The plastic skirt round our patrol robot needs a foothold at nose and tail, beyond the end of the steel frame. Please design the piece that gives it one, the same for both ends: 120 a year.

Measure from the robot's middle and from the ground. The frame's end tube is 30 mm square, with its inner face at 410 mm and its underside 310 mm up; a floor plate covers it at 340. The skirt's mounting block is 60 mm wide. It stands on a level face 250 mm up and is held by one M5 screw from above at 502 mm. The skirt's inside begins at 532 mm.

Allow 150 N downward at the screw, for a foot or a knock, with no more than about 1 mm of sink. The place is wet and salty, and is coated with the frame.

The block sits 60 mm below the tube and 92 mm beyond its inner face, so the simplest link is one bent strip. I laser-cut it from 5 mm S235 and bend it once to an L, 60 mm wide like the block. The upright leg lies against the tube's inner face, where it is welded, and stops 5 mm short of the floor. The foot runs out under the tube to 520 mm, 12 mm clear of the skirt.

150 N at 92 mm is 13.8 N m. On 60 × 5 mm that gives 55 MPa, and the screw sinks by about 0.9 mm, counting the bending of leg and foot. In 3 mm sheet the sink would be about 4 mm.

The foot has one 6.4 mm hole for an M5 clinch nut, pressed in from below before welding, so the skirt can be screwed down from above.

The part in build123d (millimetres):

```python
"""Bumper bracket. Welded behind an end tube; it reaches out to the skirt."""

from build123d import *

CLINCH = {4: (5.4, 7.9, 2), 5: (6.4, 8.7, 2), 6: (8.7, 11, 4)}  # hole, body, height
TUBE = 30
RAIL_L = 880
BULKHEAD_TOP = 335
BRACKET_T, BRACKET_R = 5, 5
BUMPER_W, BUMPER_Z, BUMPER_END_Y, BUMPER_SCREW_Y = 60, 250, 520, 502


def folded(line, thickness, radius):
    """The section of bent sheet about its middle line."""
    with BuildLine() as middle:
        FilletPolyline(*line, radius=radius + thickness / 2)
    faces = [middle.wire().offset_2d(thickness / 2, side=side, closed=False) for side in (Side.LEFT, Side.RIGHT)]
    ends = [Edge.make_line(tip, min((faces[1] @ 0, faces[1] @ 1), key=lambda p: (p - tip).length)) for tip in (faces[0] @ 0, faces[0] @ 1)]
    with BuildSketch() as section:
        make_face([*faces[0].edges(), *faces[1].edges(), *ends])
    return section.sketch


t = BRACKET_T
leg_y = RAIL_L / 2 - TUBE - t / 2
with BuildPart() as bracket:
    extrude(Plane.YZ * folded(((leg_y, BULKHEAD_TOP), (leg_y, BUMPER_Z - t / 2), (BUMPER_END_Y, BUMPER_Z - t / 2)), t, BRACKET_R), amount=BUMPER_W / 2, both=True)
    with Locations((0, BUMPER_SCREW_Y, BUMPER_Z)):
        Hole(CLINCH[5][0] / 2)

result = bracket.part
```
